- Cools the processor of a small computer by still air: 5 W, in a room of up to 30 °C, with the sink below 90 °C.
- Processor: 22 × 22 mm flat top, the datum for what follows. Memory chips beside it are 0.2 lower.
- Pulled down by four M2 screws from below, at (±20, ±9.6). They reach up to 4.5 past the contact face.
- Two screw heads on the computer module limit the length: 59.6 clear between them, along x.
- A connector stands 20.9 from the centre in +y.
- Schools may add a 40 mm fan on top, with holes on 32 × 32.
- Height: up to 25 mm is free.
- 2,000 a year.

Straight fins of one section call for an extrusion in 6063-T6. It is sawn to 59, which just passes between the screw heads, and anodised black to radiate better.

The section is 38.6 wide and 17.6 high on a 4.2 base. Three upright fins, 1.1 thick, stand between two walls, with gaps of about 5 so that air can rise without a fan. Each wall carries two side fins and a top flange. In all that gives about 250 mm of exposed outline, or 0.015 m². At 7 W/m²K, 5 W raises it by 5/(0.015 × 7) = 48 K, to about 78 °C, still to be tested.

That is cool enough for the processor but not for fingers: metal burns skin within a second from about 70 °C, and the sink stands open where pupils can touch it. So each flange carries a hot-surface label, 6 × 25, between its fan holes, where its top is flat for 6.5. The labels are polyester with an adhesive good for 120 °C, and go on after anodising. A fan would hide them. While it runs it need only double the 7 W/m²K to hold the sink near 54 °C, but if it stops the sink can reach 78 °C or more again, so a school that adds one must stick another such label on the fan's side.

The four M2 holes are tapped right through the base and come out between fin and wall, so a screw tip that passes through meets nothing. The flanges, 1.7 thick, lie under a fan's corners and have its four 2.7 holes.

The model, in FreeCAD:

```python
"""Heat sink."""

import FreeCAD as App
import Part
from FreeCAD import Vector

SIDES = (-1, 1)
M2 = 2
SINK_L = 59
SINK_W = 38.6
SINK_H = 17.6
SINK_BASE = 4.2
SINK_WALL_Y, SINK_WALL, SINK_FLANGE = 12.7, 1.4, 1.7  # each flange takes a hot-surface label, 6 x 25, between its fan holes
FIN_T, FIN_PITCH, SIDE_FINS, SINK_R = 1.1, 6.6, (8.2, 12.8), 0.4
FAN_PITCH, FAN_HOLE = 32, 2.7  # 40 mm fan
SINK_HOLES = [(a * 20, b * 9.6) for a in SIDES for b in SIDES]


def bar(y, z, width, height):
    """A bar along the whole sink, centred on y, with its underside at z."""
    return Part.makeBox(SINK_L, width, height, Vector(-SINK_L / 2, y - width / 2, z))


def sink_section():
    """Across the extrusion: three upright fins between two flanged walls, each with two side fins."""
    edge, wall = SINK_W / 2, SINK_WALL_Y - SINK_WALL / 2
    base = bar(0, 0, SINK_W, SINK_BASE)
    bars = [bar(i * FIN_PITCH, 0, FIN_T, SINK_H) for i in (-1, 0, 1)]
    bars += [bar(s * SINK_WALL_Y, 0, SINK_WALL, SINK_H) for s in SIDES]
    for z, thick in [(SINK_H - SINK_FLANGE / 2, SINK_FLANGE), *[(z, FIN_T) for z in SIDE_FINS]]:
        bars += [bar(s * (edge + wall) / 2, z - thick / 2, edge - wall, thick) for s in SIDES]
    section = base.multiFuse(bars).removeSplitter()
    section = section.makeFillet(SINK_R, [e for e in section.Edges if e.BoundBox.XLength > SINK_L / 2])
    # groove along each side of the base
    grooves = [
        Part.makeCylinder(0.45, SINK_L, Vector(-SINK_L / 2, s * edge, SINK_BASE - 1.2), Vector(1, 0, 0))
        for s in SIDES
    ]
    return section.cut(grooves)


sink = sink_section()
holes = [
    Part.makeCylinder(
        FAN_HOLE / 2,
        SINK_FLANGE + 1,
        Vector(a * FAN_PITCH / 2, b * FAN_PITCH / 2, SINK_H - SINK_FLANGE - 1),
    )
    for a in SIDES
    for b in SIDES
]
holes += [Part.makeCylinder(M2 / 2, SINK_BASE + 1, Vector(x, y, 0)) for x, y in SINK_HOLES]

result = sink.cut(holes)
Part.show(result)
```
